- Joins a vertical guide column to a steel floor plate, removable and able to be set plumb with foil.
- Datum: the column's axis; x and y level.
- Column: steel tube, 40 outside, which stands right down on the floor plate and is welded to this part.
- Floor plate: 8 thick, can be tapped, with edges at y = ±50.
- Cable clips stand on it beyond x = ±39.
- A rubber buffer, 60 outside and 47 inside, lies on top round the column.
- Load: 132 N m in any direction.
- Two a year, for dry rooms.

The foot is a flat collar round the column, laser cut from 8 mm mild steel: 62 in x, to stay between the clips, and 90 in y, within the plate's edges. Its 40.3 mm hole slips over the tube, and the weld on top fits inside the buffer's 47 mm bore.

Four 9 mm holes take M8 screws, 42 × 70 apart. That puts each screw 40.8 mm from the axis. A hexagon head reaches 7.5 mm, so it clears the buffer's edge by 3.3 mm and can be tightened with the buffer in place.

The narrow way is the harder one: 132,000 / (2 × 42) is about 1.6 kN on each of two screws, which M8 takes easily. Foil under one edge corrects the lean left by welding.

The model, in build123d:

```python
"""Column foot."""

from build123d import *

CLEAR = {3: 3.4, 4: 4.5, 5: 5.5, 6: 6.6, 8: 9, 12: 13.5}  # ISO 273, medium
GUIDE_D = 40
WELD_PLAY = 0.3
GUIDE_FOOT, GUIDE_FOOT_BOLTS = (62, 90, 8), (42, 70)  # the column is set plumb with shim foil under this foot


def either(middle, pitch):
    return [middle - pitch / 2, middle + pitch / 2]


def drilled_plate(length, width, thickness, hole, places, corner=3):
    with BuildPart() as plate:
        with BuildSketch():
            RectangleRounded(length, width, corner)
            with Locations(*places):
                Circle(hole / 2, mode=Mode.SUBTRACT)
        extrude(amount=thickness)
    return plate.part


def grid(middle, pitch):
    return [(x, y) for x in either(middle[0], pitch[0]) for y in either(middle[1], pitch[1])]


with BuildPart() as foot:
    add(drilled_plate(*GUIDE_FOOT, CLEAR[8], grid((0, 0), GUIDE_FOOT_BOLTS)))
    Hole((GUIDE_D + WELD_PLAY) / 2)

result = foot.part
```
